The arm in our training station stacks blocks in one fixed place on the deck, and this part holds the lowest block. We need 25 a year.

The blocks are plastic, 50 mm square with 5 mm corner radii, 24 mm high and about 70 g each. The arm lowers them from above, up to 2 mm off centre. Its fingers grip two opposite sides and reach down to 10 mm above the block's underside; they must not touch this part. Once home, a block may shift by no more than 0.5 mm either way. The deck is a flat aluminium plate with two M4 threads, 6 mm deep and 30 mm apart, in line with the block's sides and centred under it. Nothing may stand up under the block. Students will knock against it.

The fingers set the depth. They stop 10 mm above the block's underside, so a pocket 8 mm deep leaves them 2 mm of air.

The pocket is 51 mm square, which gives the allowed 0.5 mm each way. Its corners have a 4.5 mm radius, less than the block's 5, so that the flat sides locate it. A 2 mm chamfer opens the mouth to 55 mm and catches a block up to 2.5 mm off centre.

The body is 80 x 80 x 20 mm. Two M4 cap screws go down through the pocket's floor, with their heads sunk 5 mm, 1 mm below the block, and 7 mm of plastic under them.

It is printed in PETG, which takes knocks without cracking. It stands on its underside, so the pocket opens upward and needs no support.

The part in FreeCAD (millimetres):

```python
"""Nest."""

import FreeCAD as App
import Part
from FreeCAD import Vector


def at_z(z, spots):
    return [Vector(a, b, z) for a, b in spots]


CLEARANCE = {3: 3.4, 4: 4.5, 5: 5.5, 6: 6.6, 8: 9}
COUNTERBORE = {3: 6.5, 4: 8, 5: 9.5, 6: 11, 8: 15}
PIECE = 50
PIECE_PLAY = 1
NEST = (80, 80, 20)
NEST_DEEP = 8
NEST_SCREWS = [(-15, 0), (15, 0)]


def slab(size, z0, z1, r):
    """A rectangular pad or pocket along z, with corners of radius r."""
    long, wide = size
    box = Part.makeBox(long, wide, z1 - z0, Vector(-long / 2, -wide / 2, z0))
    corners = [e for e in box.Edges if e.BoundBox.XLength < 0.01 and e.BoundBox.YLength < 0.01]
    return box.makeFillet(r, corners)


def counterbored(point, m, head, deep):
    r, wide = CLEARANCE[m] / 2, COUNTERBORE[m] / 2
    hole = Part.makeCylinder(r, deep, point - Vector(0, 0, deep))
    return hole.fuse(Part.makeCylinder(wide, head, point - Vector(0, 0, head)))


def make_nest():
    long, wide, high = NEST
    mouth = PIECE + PIECE_PLAY
    nest = slab((long, wide), 0, high, r=4)
    nest = nest.cut(slab((mouth, mouth), high - NEST_DEEP, high, r=4.5))
    rim = [
        e for e in nest.Edges
        if all(
            abs(v.Z - high) < 0.01 and max(abs(v.X), abs(v.Y)) < mouth / 2 + 0.01
            for v in e.Vertexes
        )
    ]
    nest = nest.Solids[0].makeChamfer(2, rim)
    for point in at_z(high - NEST_DEEP, NEST_SCREWS):
        nest = nest.cut(counterbored(point, 4, 5, high))
    return nest.removeSplitter()


result = make_nest()
Part.show(result)
```
